A flush latch in a panelboard's door needs a body behind the door to hold its moving parts: 3,000 a year.

Datum: centre of the door's 22 × 52 window, on the door's back face; x right, y up, z toward the user, in mm.

- Pull: a 20 × 50 plate in the window, back at z = 0. It tips 20° about a 3 pin along x at y = -5, z = -4; its lower end goes in. The body stops it both ways.
- Bolt: 12 wide at y = -33.5, 13.9 deep. It slides 5.5 along x and sticks out left to x = -22.3.
- Key cam: on the pull at y = 12, 6 wide, z = -9.2 to -11.2, 13 long from its axis. The key turns it from down to right; there it must keep the pull from tipping.
- Door studs: 6 across, 10 high, 7.5 across the foot, at x = 0, y = -47 and 31. Each is tapped M4, 6 deep, for a screw from behind that holds the body.
- Room: left to x = -19, right to x = 32, back to z = -24.

One casting can guide, stop and lock all the moving parts, so the body is die-cast zinc with 2 mm walls and 1° of draft.

The pocket is 22 mm wide and its floor lies at z = -14.5 mm. The bolt slides between this floor and the door, through a 12.2 mm slot in the left wall. As the slot is open toward the door, the die needs no slide for it.

The pocket's upper end is at y = 24 mm. The pull reaches 25 mm, so it rests on the rim when shut. A rib on the floor meets its lower end at 20°.

For locking, the right wall is cut away behind z = -9 mm. The turned cam enters there, 0.2 mm behind a ledge that it overlaps by 2 mm. If someone presses the pull, the cam strikes the ledge. The notch's upper side stops the key at 90°.

Two hollow ears fit over the studs. The pin's holes are drilled and reamed in line after casting, for a press fit.

The model, in OpenSCAD:

```openscad
// Lock housing.

$fn = 96;

DRAFT = 1;
CORNER_R = 1;
ROOT_R = 0.6;
CAST_R = 0.4;
OVERLAP = 1;  // by which a feature runs on into the next
CLEAR_D = 4.5;
LOCK_W = 22;
LOCK_H = 52;
LOCK_PLAY = 0.2;
LOCK_PRESS = 0.03;
PULL_GAP = 1;
PULL_SWING = 20;
CYLINDER_Y = 12;
CYLINDER_DEPTH = 9;
HOUSING_WALL = 2;
HOUSING_DEPTH = 16.5;
HOUSING_TOP = 24;
HOUSING_BOTTOM = -40;
HOUSING_PAD_D = 12;
HOUSING_PAD_H = 0.5;
HOUSING_FLOOR = HOUSING_WALL - HOUSING_DEPTH;
LOCK_SCREWS_Y = [-47, 31];
EAR_D = 12.5;
EAR_BORE = 8.2;
PULL_STOP_L = 6;
PULL_STOP_W = 3;
BUSH_L = 10;
PIVOT_Y = -5;
PIVOT_Z = -4;
LOCK_PIN_D = 3;
CAM_W = 6;
CAM_NOTCH_L = 12;
BOLT_Y = -33.5;
BOLT_W = 12;
EPS = 0.01;

function polar(radius, angle, about = [0, 0]) =
    about + radius * [cos(angle), sin(angle)];

// A point of a frame that stands at about and is turned by angle.
function turned(point, angle, about = [0, 0]) =
    polar(point[1], angle + 90, polar(point[0], angle, about));

function arc(radius, start, end, about, steps = 16) =
    [for (i = [0 : steps]) polar(radius, start + (end - start) * i / steps, about)];

// A cone up or down Z, narrowing as it goes; lead lengthens it backwards.
module drafted_cone(r, amount, angle = DRAFT, lead = 0) {
    h = abs(amount);
    rotate([amount < 0 ? 180 : 0, 0, 0])
        translate([0, 0, -lead])
            cylinder(h = h + lead, r1 = r + lead * tan(angle), r2 = r - h * tan(angle));
}

// A sharp-edged block up or down Z, narrowing as it goes.
module drafted_block(size, amount, angle = DRAFT) {
    inset = 2 * abs(amount) * tan(angle);
    rotate([amount < 0 ? 180 : 0, 0, 0])
        linear_extrude(height = abs(amount),
                       scale = [(size[0] - inset) / size[0], (size[1] - inset) / size[1]])
            square(size, center = true);
}

// A block that narrows downwards from z = 0, with rounded corners and a rounded foot.
module drafted_tub(x, y0, y1, r, depth, foot, lead = 0) {
    foot_x = r - depth * tan(DRAFT) - foot * (1 - sin(DRAFT)) / cos(DRAFT);
    hull()
        for (cx = [r - x, x - r], cy = [y0 + r, y1 - r])
            translate([cx, cy, 0])
                rotate_extrude()
                    polygon(concat(
                        [[0, -depth], [0, lead], [r + lead * tan(DRAFT), lead]],
                        arc(foot, -DRAFT, -90, [foot_x, foot - depth])));
}

// Open to the back: its ledge bars the turned cam, and its upper side stops it.
module cam_notch() {
    end = CYLINDER_Y + CAM_W / 2;
    x0 = LOCK_W / 2 - HOUSING_WALL;
    translate([(x0 + LOCK_W) / 2, end - CAM_NOTCH_L / 2, -CYLINDER_DEPTH])
        drafted_block([LOCK_W - x0, CAM_NOTCH_L], -HOUSING_DEPTH, -DRAFT);
}

// The room for pull and bolt, and a bore over each of the door's studs.
module housing_hollows() {
    drafted_tub(LOCK_W / 2, HOUSING_BOTTOM, HOUSING_TOP, CORNER_R, -HOUSING_FLOOR, CAST_R, EPS);
    translate([-LOCK_W / 2, BOLT_Y, HOUSING_FLOOR])
        drafted_block([4 * HOUSING_WALL, BOLT_W + LOCK_PLAY], EPS - HOUSING_FLOOR, -DRAFT);
    for (y = LOCK_SCREWS_Y)
        translate([0, y, 0])
            drafted_cone(EAR_BORE / 2, -BUSH_L, 2 * DRAFT, EPS);
}

// The fillet between an ear's underside and the end wall, as points in Y and Z.
function ear_root(wall_y, side) =
    let (z = -BUSH_L - HOUSING_WALL - CAST_R,
         y = wall_y + side * (z * tan(DRAFT) + CAST_R / cos(DRAFT)))
    [for (p = arc(CAST_R, 90, 180 - DRAFT, [0, z])) [y + side * p[0], p[1]]];

module ears() {
    under = -BUSH_L - HOUSING_WALL;
    low = LOCK_SCREWS_Y[0] - EAR_D;
    high = LOCK_SCREWS_Y[1] + EAR_D;
    top_root = ear_root(HOUSING_TOP + HOUSING_WALL, 1);
    intersection() {
        hull()
            for (y = LOCK_SCREWS_Y)
                translate([0, y, 0])
                    drafted_cone(EAR_D / 2, under - CAST_R);
        rotate([90, 0, 90])
            linear_extrude(height = 2 * EAR_D, center = true)
                polygon(concat(
                    [[low, EPS], [low, under]],
                    ear_root(HOUSING_BOTTOM - HOUSING_WALL, -1),
                    [for (i = [len(top_root) - 1 : -1 : 0]) top_root[i]],
                    [[high, under], [high, EPS]]));
    }
}

// Stops the pull.
module rib() {
    stop = turned([PULL_GAP - LOCK_H / 2 - PIVOT_Y, -PIVOT_Z], PULL_SWING, [PIVOT_Y, PIVOT_Z]);
    x = -LOCK_W / 2 - OVERLAP;
    hull()
        for (cx = [x + ROOT_R, x + PULL_STOP_L - ROOT_R],
             cy = [-1, 1] * (PULL_STOP_W / 2 - ROOT_R))
            translate([cx, stop[0] + cy, HOUSING_FLOOR])
                drafted_cone(ROOT_R, stop[1] - HOUSING_FLOOR, DRAFT, EPS);
}

module housing_casting() {
    difference() {
        union() {
            difference() {
                union() {
                    drafted_tub(LOCK_W / 2 + HOUSING_WALL,
                                HOUSING_BOTTOM - HOUSING_WALL, HOUSING_TOP + HOUSING_WALL,
                                HOUSING_WALL, HOUSING_DEPTH, CORNER_R);
                    translate([0, CYLINDER_Y, -HOUSING_DEPTH])
                        drafted_cone(HOUSING_PAD_D / 2, -HOUSING_PAD_H, 10 * DRAFT, EPS);
                    ears();
                }
                housing_hollows();
                cam_notch();
            }
            rib();
        }
        for (y = LOCK_SCREWS_Y)
            translate([0, y, -BUSH_L])
                drafted_cone(CLEAR_D / 2, -HOUSING_WALL - EPS, -5 * DRAFT, EPS);
    }
}

difference() {
    housing_casting();
    translate([0, PIVOT_Y, PIVOT_Z])
        rotate([90, 0, 90])
            cylinder(h = 2 * LOCK_W, d = LOCK_PIN_D - LOCK_PRESS, center = true);
}
```
